- Closes the top of a vehicle chassis at each end, over hoses and steering gear.
- Position is given as x from the vehicle's middle and y from the ground.
- It lies on two side plates, each 15 mm thick, with outer faces 680 mm apart. Their top edges fall from (850, 785) to (1400, 690).
- The deck's end face stands at x = 850, from y = 785 to 810.
- At the front end, two lamp brackets are welded on at x = 992, 250 mm to each side of the middle. Each lamp weighs 0.4 kg.
- A fitter may step on it: 1 kN on a 300 mm wide strip.
- Mud, rain and stones.
- 24 a year.

This is a lid that gets stepped on, so I look for a plate that takes a boot with a wide margin. The side plates leave a span of 650 mm. In 6 mm S355, the step gives 1000 × 650 / 4 = 162,500 Nmm on a section modulus of 300 × 6² / 6 = 1800 mm³, so 90 MPa. At 3 mm it would be 360 MPa, past yield.

The plate is a plain rectangle, 558 × 680 mm: the length of the sloping edges by the full width of the chassis. Lying on top of the side plates, it needs no fitting between them and is welded along both. It has no bends or holes, because the lamp brackets are welded on.

It is laser-cut, and its edges are broken by 0.25 mm, since hands and hoses touch them.

CAD program (CadQuery, mm):

```python
"""Chassis slope, drawn flat about its own middle: X runs along the slope, Y across the vehicle and Z through the plate."""

from math import dist
import cadquery as cq

SKIN = 6
EDGE_BREAK = 0.25  # on cut edges that lie open to the hand
CHASSIS_WIDTH = 680
DECK_Y = 785
NOSE_Y = (400, 690)
CHASSIS_END = 1400
DECK_END = 850
SLOPE = ((DECK_END, DECK_Y), (CHASSIS_END, NOSE_Y[1]))


def break_edges(piece, axis="Z"):
    """Chamfers the edges on both faces of a plate, or on both ends of a tube."""
    return piece.faces(f"<{axis} or >{axis}").edges().chamfer(EDGE_BREAK)


result = break_edges(cq.Workplane("XY").box(dist(*SLOPE), CHASSIS_WIDTH, SKIN))
```
